- Job: the top member on one side of a roll cage, over a remote-controlled slope mower.
- Datum: the highest point of the member, midway between its two posts.
- Posts: upright rectangular tubes, 30 mm across the machine and 40 mm along it. Their outer faces stand 585 mm before and behind the datum, and meet this part 205 mm below it.
- Two 38 mm round cross bars butt against its inner side: one 442 mm in front and 133.5 mm down, one 359 mm behind and 93 mm down.
- Load: the 418 kg machine lying upside down on two such members, so 2.05 kN at the top. A fall may dent it.
- Outdoors, in rain and among branches.
- 600 a year.

A single curve from post to post slides under branches and has no corner joints on top. Three points fix it: R = (585² + 205²) / (2 x 205) = 937 mm at the outer face.

I take the posts' own section, 30 x 40 mm, with a 2 mm wall in S235, so that the walls meet all round the weld. As a plain beam it carries 2,050 x 1,170 / 4 = 600 N m. With a section modulus of about 2,820 mm³ that is 213 MPa, below the steel's 235. Fixed ends help further; a fall must be tested.

The tube is rolled, which needs no tool of its own. Both ends are then milled to a 25.7 degree mitre, half the turn between curve and post.

A 6.6 mm hole goes through both side walls at each cross bar. It vents the closed bar during welding, and takes the screws that hold the arch for milling.

The model, in OpenSCAD:

```openscad
// Arch. Rolled about x; the ends are mitred to the posts.
//
// The origin is the centre of the curve, 937 mm below the datum; z points up and -y to the front.

$fn = 96;
ARC_FN = 480;    // facets of a full turn of the curve
CORNER_FN = 32;  // facets of a full turn of the tube's corners

SIDES = [-1, 1];  // front end, rear end
HEIGHT = 760;
FRONT = -580;
REAR = 590;
TUBE_W = 30;
TUBE_H = 40;
TUBE_WALL = 2;
TUBE_R = 3;
MIDDLE = (FRONT + REAR) / 2;
POST_TOP = 555;
ARCH_R = (pow(REAR - MIDDLE, 2) + pow(HEIGHT - POST_TOP, 2)) / (2 * (HEIGHT - POST_TOP));
ARCH_MID_R = ARCH_R - TUBE_H / 2;
ARCH_ANGLE = asin((REAR - MIDDLE) / ARCH_R);
MITRE = (90 - ARCH_ANGLE) / 2;
BAR_Y = [-437, 364];
VENT_D = 6.6;
BAR_Z = [for (y = BAR_Y) HEIGHT - ARCH_R + sqrt(pow(ARCH_MID_R, 2) - pow(y - MIDDLE, 2))];
ARCH_VENTS = [for (i = [0 : len(BAR_Y) - 1]) [BAR_Y[i] - MIDDLE, BAR_Z[i] - HEIGHT + ARCH_R]];

SPARE_ANGLE = 1;  // extra curve at each end, cut away by the mitre
MITRE_CUT = 200;

module rounded_rectangle(w, h, r) {
    offset(r = r, $fn = CORNER_FN)
        square([w - 2 * r, h - 2 * r], center = true);
}

// Section of a rectangular tube.
module hollow(w, h, wall, r) {
    difference() {
        rounded_rectangle(w, h, r);
        rounded_rectangle(w - 2 * wall, h - 2 * wall, r - wall);
    }
}

module curved_tube() {
    rotate(90 - ARCH_ANGLE - SPARE_ANGLE)
        rotate_extrude(angle = 2 * (ARCH_ANGLE + SPARE_ANGLE), $fn = ARC_FN)
            translate([ARCH_MID_R, 0])
                hollow(TUBE_H, TUBE_W, TUBE_WALL, TUBE_R);
}

module arch() {
    // drawn in side view: x to the rear, y up
    rotate([90, 0, 90])
        difference() {
            curved_tube();

            // mitred ends
            for (s = SIDES)
                translate([s * (REAR - MIDDLE), ARCH_R - HEIGHT + POST_TOP, 0])
                    rotate(s * MITRE)
                        translate([-MITRE_CUT / 2, -MITRE_CUT, -TUBE_W])
                            cube([MITRE_CUT, MITRE_CUT, 2 * TUBE_W]);

            // vents for the cross bars
            for (p = ARCH_VENTS)
                translate(p)
                    cylinder(d = VENT_D, h = 2 * TUBE_W, center = true);
        }
}

arch();
```
